This part joins an ultrasonic sensor to the micro servo that swings it 90 degrees each way on a small indoor robot, ten a year. From the centre of the servo horn's top face, the horn is 17 across and 1.5 thick, with a pilot 6 across standing up 1.2, screw holes on a 12 mm circle used from below, and a central M2 screw to be driven from above. The sensor's board, 45 x 20 x 1.6 with holes 40.6 x 15.6 apart, stands upright with its back 11 ahead and its middle 17.5 up; a plug 10 wide sticks out behind it over the horn, 6.6 up at its lowest, and the whole head weighs about 15 g against the servo's 0.18 N m stall.

With the plug filling the middle, I hold the board only by its two lower holes and leave the space between them open. The bracket is a PETG print, foot down, so the ears simply grow upward.

The foot is 5 thick, 1.6 below the plug. It is 18 across over the horn and widens forward to 46, where the ears stand. Each ear is 5.5 wide and 5 thick, with a 2.4 hole 9.7 up. In front of each, a ledge 7.4 high lies 0.1 under the board's edge, so the board can sink no further than that in the play of its screw holes. The two screws and the ears behind keep it from turning.

The horn's pilot centres the foot in a 6.3 hole, which also lets the central screw through. That screw goes in before the sensor, whose plug then covers it. Two tapping screws from below use 1.8 holes. At stall each carries 0.18 / 0.012 = 15 N, which 5 mm of PETG takes.

CAD program (CadQuery, mm):

```python
"""Head bracket. A foot on the horn, two ledges under the sensor's board and two ears behind its lower corners. It looks along -y."""

import cadquery as cq

M2_CLEAR = 2.4
TAPPING_PILOT = 1.8
MICRO_HORN_PCD = 12
MICRO_HORN_PILOT = 6
SENSOR_H = 20
SENSOR_T = 1.6
SENSOR_HOLES = (40.6, 15.6)
SENSOR_OUT = 11
SENSOR_UP = 17.5
FOOT_D, FOOT_T, EAR_W, EAR_T = 18, 5, 5.5, 5
SIDES = (1, -1)  # right, left


def mirrored(x, y):
    return [(side * x, y) for side in SIDES]


ledge, holes_z = SENSOR_UP - SENSOR_H / 2 - 0.1, SENSOR_UP - SENSOR_HOLES[1] / 2

foot = (
    cq.Workplane("XY")
    .circle(FOOT_D / 2)
    .extrude(FOOT_T)
    .polyline([(-FOOT_D / 2, 0), (-FOOT_D, -SENSOR_OUT), (FOOT_D, -SENSOR_OUT), (FOOT_D / 2, 0)])
    .close()
    .extrude(FOOT_T)
    .moveTo(0, -SENSOR_OUT + (EAR_T - SENSOR_T) / 2)
    .rect(SENSOR_HOLES[0] + EAR_W, EAR_T + SENSOR_T)
    .extrude(FOOT_T)
    .moveTo(0, 0)
    .circle(MICRO_HORN_PILOT / 2 + 0.15)
    .cutBlind(FOOT_T)
    .polarArray(MICRO_HORN_PCD / 2, 0, 360, 2)
    .circle(TAPPING_PILOT / 2)
    .cutBlind(FOOT_T)
)

ears = (
    cq.Workplane("XZ", origin=(0, -SENSOR_OUT, 0))
    .pushPoints(mirrored(SENSOR_HOLES[0] / 2, holes_z / 2))
    .rect(EAR_W, holes_z)
    .extrude(-EAR_T)
    .pushPoints(mirrored(SENSOR_HOLES[0] / 2, holes_z))
    .circle(EAR_W / 2)
    .extrude(-EAR_T)
    .pushPoints(mirrored(SENSOR_HOLES[0] / 2, holes_z))
    .hole(M2_CLEAR)
)

ledges = (
    cq.Workplane("XY")
    .pushPoints(mirrored(SENSOR_HOLES[0] / 2, -SENSOR_OUT - SENSOR_T / 2))
    .box(EAR_W, SENSOR_T, ledge, centered=(True, True, False))
)

result = foot.union(ears).union(ledges)
```
